Two side doors on a robot each have two quarter-turn locks. When a lock turns, its cam needs something behind the body wall to grip. That makes four pieces per robot, 80 a year.

Origin: the lock's axis at the door's outer face. x points up the door, depth goes inward.

The cam is 16 wide and reaches 66 from the axis. It swings down from upright to level, and its gripping face is 60 deep. The wall is 2 mm aluminium 5052. Its inner face lies 47.5 deep at x = 0 and comes 0.26 nearer for each millimetre up the door. The door opening's edge is 45 sideways from the axis, so the grip must lie between 45 and 66.

The door may stand a few millimetres proud when the cam starts to swing in, and must be drawn home. Someone may tug at it with 150 N per lock.

A tug on the door makes the cam press the strike outward against the wall. The strike is squeezed and not torn off, so a thin plate on edge is enough.

I cut it by laser from 4 mm aluminium 5052-H32, the wall's own alloy, and weld it to the inner face, centred 51 sideways from the axis. That is 4 beyond the opening's edge and well within the cam's reach. Under the 16 wide cam, 150 N is only 2.3 MPa.

The welded edge follows the wall's slope. The free edge has a flat at a depth of 60, from x = -12 to 12, so the level cam rests on it with 4 to spare above and below. From there a ramp runs up to x = 34 and drops back 5. The cam arrives from above, climbs the ramp and draws the door in.

Being flat, one shape serves every lock.

CAD program (OpenSCAD, mm):

```openscad
// Lock strike.
// Stands on edge inside the wall, with its flat square to the lock's axis, behind a ramp;
// x up the door from the lock, y outward from the door's face, z = 0 in the middle of the plate,
// 51 sideways from the lock's axis.

$fn = 96;

SKIN = 2;  // all covers
FRAME_Z = 1187;
CREASE = [748, 1523];
SILL_Y = 810;
SILL_Z = FRAME_Z - SKIN;
SIDE_LEAN = atan2(SILL_Y - CREASE[0], CREASE[1] - SILL_Z);
DOOR_TOP = [753, 1516];
DOOR_LEAN = 25;
DOOR_LOCK = [155, 160];
LOCK_GRIP = 60;
STRIKE_T = 4;
STRIKE_HALF = 12;
STRIKE_RAMP = [22, 5];

function side_y(z) = SILL_Y - (z - SILL_Z) * tan(SIDE_LEAN);

// The y and z of a seat on the side door, down from its top edge.
function on_door(down) = DOOR_TOP + down * [sin(DOOR_LEAN), -cos(DOOR_LEAN)];

// From the door's face to the wall behind it.
function door_depth(down) =
    let (at = on_door(down))
    (at[0] - side_y(at[1])) * cos(SIDE_LEAN) / cos(DOOR_LEAN - SIDE_LEAN);

function wall(x) = [x, -door_depth(DOOR_LOCK[1] - x) - SKIN / cos(DOOR_LEAN - SIDE_LEAN)];

module lock_strike() {
    lead = STRIKE_HALF + STRIKE_RAMP[0];
    linear_extrude(height = STRIKE_T, center = true)
        polygon([
            [-STRIKE_HALF, -LOCK_GRIP],
            [STRIKE_HALF, -LOCK_GRIP],
            [lead, STRIKE_RAMP[1] - LOCK_GRIP],
            wall(lead),
            wall(-STRIKE_HALF)
        ]);
}

lock_strike();
```
